Four arms of a small tracked quadcopter are clamped between two plates, and this is the lower one; it also carries the flight battery. From its centre, the 4 mm thick arms start at M3 screws at (±30, ±20) and run outward at 60.6° to the x axis. Along each arm come 2.5 mm dowels at 5 and 18 mm, standing 1 mm proud, and two M3 bolts at 16 mm, 6 mm to either side. The upper plate already fixes the arms' positions, to within about 0.13 mm of nominal. The heads of four board screws, on a 30.5 mm square above, must stay within reach of a key from below. A 152 g pack, 72 × 42 × 24 mm with its length along x, hangs underneath on two 3.6 mm wide straps at x ±20. Between pack and plate lies a 4 mm foam pad, because the button heads of the screws at (±30, ±20) stand 1.65 mm below the plate, over the pack. A rotor lifts 10 N at 92 mm along each arm. It works in damp and dust, and five are wanted yearly.

Since the arms are already placed from above, this plate must not try to place them again: eight close dowels in four arms would hardly line up. Its dowel holes are therefore 2.9 mm, which gives 0.2 mm of room all round, more than the expected 0.13 mm. The plate only clamps.

With no close holes left, laser cutting finishes the shape and no jig is needed. The sheet is 6061-T6, 1.2 mm thick, black anodised. The dowels stand 1 mm proud, so they end inside its thickness and don't touch the battery. The four screw heads at (±30, ±20) do reach 1.65 mm toward it; the uncompressed pad leaves 2.35 mm of foam over them, so the pack must never be strapped on without its pad.

The outline covers the four arm roots and stops there, about 99 × 86 mm. A 36 mm square window opens the way to the board screws. Four slots, 6.4 × 2.4 mm, pass the battery straps right beside the pack's flanks, so the straps pull straight up.

CAD program (CadQuery, mm):

```python
"""Belly plate."""

import math
import cadquery as cq

M3_CLEAR = 3.2
STATION_X = 75  # rotors, along x
TRACK_Y = 100  # rotors, along y
PLATE_T = 1.2
MID_PILLAR = (30, 20)
ARM_ANGLE = math.degrees(math.atan2(TRACK_Y - MID_PILLAR[1], STATION_X - MID_PILLAR[0]))
ARM_BOLT_AT = 16
ARM_BOLT_OFF = 6
DOWELS_AT = (5, 18)
DOWEL_CLEAR = 2.9
PLATE_CORNER = 4
EAR = [(20, 28), (30.5, 44.5), (51, 33)]  # over an arm's root
BELLY_END, BELLY_WINDOW = (38, 12), 36
SLOT_L, SLOT_W = 5, 2.4  # for the ties
FLIGHT_PACK = (72, 42, 24)
FLIGHT_TIE_X = 20
QUADRANTS = [(-1, -1), (1, -1), (-1, 1), (1, 1)]  # front left, rear left, front right, rear right


def four(x, y):
    return [(sx * x, sy * y) for sx, sy in QUADRANTS]


def on_arm(along, off=0, sx=1, sy=1):
    c, s = math.cos(math.radians(ARM_ANGLE)), math.sin(math.radians(ARM_ANGLE))
    return sx * (MID_PILLAR[0] + along * c + off * s), sy * (MID_PILLAR[1] + along * s - off * c)


ARM_BOLTS = [on_arm(ARM_BOLT_AT, off, sx, sy) for sx, sy in QUADRANTS for off in (-ARM_BOLT_OFF, ARM_BOLT_OFF)]
ARM_DOWELS = [on_arm(along, 0, sx, sy) for sx, sy in QUADRANTS for along in DOWELS_AT]


def frame_outline(*end):
    """The ears over the arm roots, closed at both ends through the given points, with the M3 holes."""
    quarter = EAR + list(end)
    half = [(-x, y) for x, y in reversed(quarter)] + quarter
    points = [(x, -y) for x, y in half] + half[::-1]
    return (
        cq.Sketch()
        .polygon(points + points[:1])
        .vertices()
        .fillet(PLATE_CORNER)
        .reset()
        .push(ARM_BOLTS + four(*MID_PILLAR))
        .circle(M3_CLEAR / 2, mode="s")
        .reset()
    )


outline = frame_outline(BELLY_END)
window = cq.Sketch().rect(BELLY_WINDOW, BELLY_WINDOW).vertices().fillet(3).reset()

plate = (
    cq.Workplane("XY")
    .placeSketch(outline)
    .extrude(PLATE_T)
    .faces(">Z")
    .workplane(origin=(0, 0, 0))
    .pushPoints(ARM_DOWELS)  # it drops over the dowels and only clamps the arms
    .hole(DOWEL_CLEAR)
    .placeSketch(window)  # lets a key reach the board screws
    .cutThruAll()
    .pushPoints(four(FLIGHT_TIE_X, (FLIGHT_PACK[1] + SLOT_W) / 2))
    .slot2D(SLOT_L - 1 + SLOT_W, SLOT_W)
    .cutThruAll()
)

result = plate
```
